This part hangs the conductor, or the next unit, from a ceramic insulator body, and 500,000 are needed a year. It carries 70 kN in tension at failure and 35 kN at proof, outdoors from −40 to 60 °C. Take the apex of the ball's bearing face as datum. Below it the ball must follow IEC 60120 size 16: 31.8 to 33.3 mm across, 12.1 to 13.4 high, bearing radius 23, end radius 50, on a shank of 15.8 to 17. Above it the shank enters a blind hole, 39 mm across at 44 mm and 45 mm across at 85 mm. A 3 mm cork cushion, 24 mm across, covers the hole's floor, with its face at 90.2 mm. Mortar fills the hole from 44 mm up and must hold the part against pulling out.

At this volume a forging beats turning, which would cut away about two thirds of a 33 mm bar. C45, quenched and tempered, suits the shank: 16.3 mm gives 209 mm², so 70 kN makes 335 MPa. The ball is 32.3 mm across and 12.8 mm high, which leaves room for zinc within the limits.

Mortar cannot be trusted to stick to smooth zinc, so the buried end flares to 30 mm and wedges. It passes the hole's 39 mm throat with 4.4 mm a side for centring. A 30 mm radius blends the flare into the shank, and 3 mm radii ease the ball's neck and the flare's edge.

The dies part along the axis, so flat ends would have no draft. Both ends are domed at 50 mm radius. The upper dome sinks about 1.5 mm into the cork, which sets the pin's height.

CAD program (CadQuery, mm):

```python
"""Pin, ball down. Its axis is z, and z = 0 lies 2.8 mm below the apex of the ball's bearing face."""

from math import sqrt
import cadquery as cq

HOLE_TOP = 96
PAD_D = 24
PAD_T = 3
SHANK_D, BALL_H, BALL_END = 16.3, 12.8, -10
BEARING_R, END_R, EDGE_R = 23, 50, 3
FLARE_D, FLARE_H, FLARE_R = 32, 22, 30  # buried head, which wedges in the cement
PIN_TOP = HOLE_TOP - PAD_T

end_centre = BALL_END + END_R
bearing_centre = BALL_END + BALL_H - BEARING_R
dome_centre = PIN_TOP - sqrt(END_R**2 - PAD_D**2 / 4)  # the domed head sinks into the cork


def end(r):
    """Point on the underside of the ball."""
    return (r, end_centre - sqrt(END_R**2 - r**2))


def bearing(r):
    """Point on the upper side of the ball."""
    return (r, bearing_centre + sqrt(BEARING_R**2 - r**2))


def dome(r):
    """Point on the domed head."""
    return (r, dome_centre + sqrt(END_R**2 - r**2))


# rounded rim of the ball, tangent to both of its sides
gap = end_centre - bearing_centre
rim_rise = (gap**2 + (BEARING_R - EDGE_R) ** 2 - (END_R - EDGE_R) ** 2) / (2 * gap)
rim_r = sqrt((BEARING_R - EDGE_R) ** 2 - rim_rise**2)
rim_z = bearing_centre + rim_rise
rim_low = end(rim_r * END_R / (END_R - EDGE_R))
rim_high = bearing(rim_r * BEARING_R / (BEARING_R - EDGE_R))

# rounded neck, tangent to the ball and the shank
neck_r = SHANK_D / 2 + EDGE_R
neck_z = bearing_centre + sqrt((BEARING_R + EDGE_R) ** 2 - neck_r**2)
neck_low = bearing(neck_r * BEARING_R / (BEARING_R + EDGE_R))
neck_mid = (neck_r - EDGE_R / sqrt(2), neck_z - EDGE_R / sqrt(2))
neck_high = (SHANK_D / 2, neck_z)

root = (SHANK_D / 2, PIN_TOP - FLARE_H)
head = dome(FLARE_D / 2)

half = (
    cq.Sketch()
    .arc(end(0), end(rim_low[0] / 2), rim_low)
    .arc(rim_low, (rim_r + EDGE_R, rim_z), rim_high)
    .arc(rim_high, bearing((rim_high[0] + neck_low[0]) / 2), neck_low)
    .arc(neck_low, neck_mid, neck_high)
    .segment(neck_high, root)
    .segment(root, head)
    .arc(head, dome(FLARE_D / 4), dome(0))
    .segment(dome(0), end(0))
    .assemble()
)
for corner, radius in ((head, EDGE_R), (root, FLARE_R)):
    half = half.reset().vertices(cq.selectors.NearestToPointSelector((*corner, 0))).fillet(radius)

result = cq.Workplane("XZ").placeSketch(half.reset()).revolve(360, (0, 0, 0), (0, 1, 0))
```
